Two of these blades make one of a spraying drone's rotors that turn clockwise seen from above. Each folds by hand, 95° either way, about an upright pivot 40 mm from the rotor's axis. The pivot carries a bronze bush, 14 mm outside and 10 mm long, which is bonded into the blade. Plastic washers lie above and below, 10 mm apart, and the hub's flat side stands 21 mm from the pivot. At 2,900 rpm a blade must give 170 N of thrust for 8.4 N m. The next rotor's axis is 1,338 mm away and its blades sweep the same radius. Sun, pesticide and dust act on it. The yearly need is 1,600, at a price that lets depots replace them freely.

Price and 1,600 a year point to injection moulding, in nylon with 30 % glass. The blade reaches 560 mm from its pivot, so the rotor is 1,200 mm across and clears the next one by 138 mm.

The pull governs the root. About 0.2 kg centred 255 mm from the axis gives 0.2 x 0.255 x 304² = 4.7 kN. The root is a disc 36 mm across and 10 mm thick, which clears the hub by 3 mm as it folds. Beside the bush about 200 mm² remains, so the mean stress is 24 MPa. Flutes 2 mm wide even out the thick walls for moulding. They run round the bush and then along the pull, and leave a 5 mm web, which thins to about 3 mm toward the leading edge where they end in the rising blade.

The chord is widest, 102 mm or 98 mm in plan, at 135 mm from the pivot. Pitch falls from 17° to 11° at the tip. The blade rises 12 mm toward the tip, so the pull offsets part of the thrust's bending.

The model, in CadQuery:

```python
"""Clockwise blade."""

import math
import cadquery as cq

SIDES = (1, -1)
ROOT_R = 18
ROOT_T = 10
ROOT_BUSH = 14
SHANK_X, BLADE_L = 9, 560
BLADE_ROWS = [(SHANK_X, 15, -15, 0, 9.6, 0), (24, 17, -17, 0, 8.6, 0), (45, 20, -29, 7, 6.8, 1), (70, 23, -52, 15, 6.5, 3), (95, 27, -68, 17, 6.5, 4),
              (135, 29, -69, 17, 6.5, 5), (165, 29, -65, 16.5, 6.5, 5.5), (200, 28, -62, 16, 6.5, 6), (240, 27, -58, 15.5, 6.5, 6.5),
              (280, 26, -54, 15, 6.5, 7), (360, 22, -45, 13.5, 6, 8), (440, 17, -37, 12.5, 5, 9), (500, 10, -32, 11.5, 4, 10),
              (535, 0, -29, 11, 3, 11), (BLADE_L, -17, -28, 11, 1.8, 12)]
BLADE_EDGE, BLADE_CAMBER = 1.0, 0.02
ROOT_WEB, FLUTE_R, FLUTE_OPEN, INNER_FLUTE, FLUTE_W, FLUTE_END = 5, 12, 48, (9, 3), 2, 44  # narrow flutes along the load keep the walls of root and shank even


def polar(r, angle, about=(0, 0)):
    return (about[0] + r * math.cos(math.radians(angle)), about[1] + r * math.sin(math.radians(angle)))


def sector(r, start, end):
    """The corners of a fan that covers a circle of radius r between two angles."""
    return [(0, 0), *(polar(2 * r, start + (end - start) * k / 6) for k in range(7))]


def camber_point(row, u, spin):
    """A point of the blade's middle surface; u runs from 0 at the leading edge to 1 at the trailing edge."""
    x, lead, trail, pitch, _, rise = row
    y = lead + (trail - lead) * u
    bow = BLADE_CAMBER * (lead - trail) * min(pitch / 8, 1)
    return cq.Vector(x, spin * y, rise + y * math.tan(math.radians(pitch)) + 4 * bow * u * (1 - u))


def aerofoil(spin):
    chord = (0, 0.03, 0.1, 0.2, 0.35, 0.5, 0.65, 0.8, 0.92, 1)
    sections = []
    for row in BLADE_ROWS:
        full = max(0, 1 - row[0] / 70)  # the shank is oval, the blade an aerofoil
        tail = 1 + 2 * row[0] / BLADE_L
        crest = 1 / (1 + 2 * tail)  # toward the tip the thickest point, and the mass with it, moves to the leading edge
        form = [full * 2 * math.sqrt(u * (1 - u)) + (1 - full) * math.sqrt(u / crest) * ((1 - u) / (1 - crest)) ** tail for u in chord]
        half = [(BLADE_EDGE + (row[4] - BLADE_EDGE) * f) / 2 for f in form]
        back, belly = ([camber_point(row, u, spin) + cq.Vector(0, 0, s * h) for u, h in zip(chord, half)] for s in SIDES)
        knots = [math.sqrt(u) + u for u in chord]
        sections.append(cq.Wire.assembleEdges([cq.Edge.makeSpline(back, parameters=knots), cq.Edge.makeLine(back[-1], belly[-1]),
                                               cq.Edge.makeSpline(belly, parameters=knots), cq.Edge.makeLine(belly[0], back[0])]))
    return cq.Workplane(obj=cq.Solid.makeLoft(sections))


def blade_root():
    return (
        cq.Workplane("XZ")
        .polyline([(0, -ROOT_T / 2), (ROOT_R - 0.3, -ROOT_T / 2), (ROOT_R, -1), (ROOT_R, 1), (ROOT_R - 0.3, ROOT_T / 2), (0, ROOT_T / 2)])
        .close()
        .revolve(360, (0, 0, 0), (0, 1, 0))
    )


def root_flutes(side):
    fan = sector(FLUTE_R, -FLUTE_OPEN, FLUTE_OPEN)
    section = (
        cq.Sketch()
        .circle(FLUTE_R + FLUTE_W / 2)
        .circle(FLUTE_R - FLUTE_W / 2, mode="s")
        .polygon([*fan, fan[0]], mode="s")  # the ring is open toward the blade
    )
    for x, y in (polar(FLUTE_R, FLUTE_OPEN), INNER_FLUTE):
        section = section.push([((x + FLUTE_END) / 2, s * y) for s in SIDES]).slot(FLUTE_END - x, FLUTE_W).reset()
    return cq.Workplane("XY", origin=(0, 0, side * ROOT_WEB / 2)).placeSketch(section.clean()).extrude(side * ROOT_T)


spin = -1

part = aerofoil(spin).union(blade_root())
for s in SIDES:
    part = part.cut(root_flutes(s))
part = part.cut(cq.Workplane("XY").circle(ROOT_BUSH / 2).extrude(ROOT_T / 2, both=True))

result = part
```
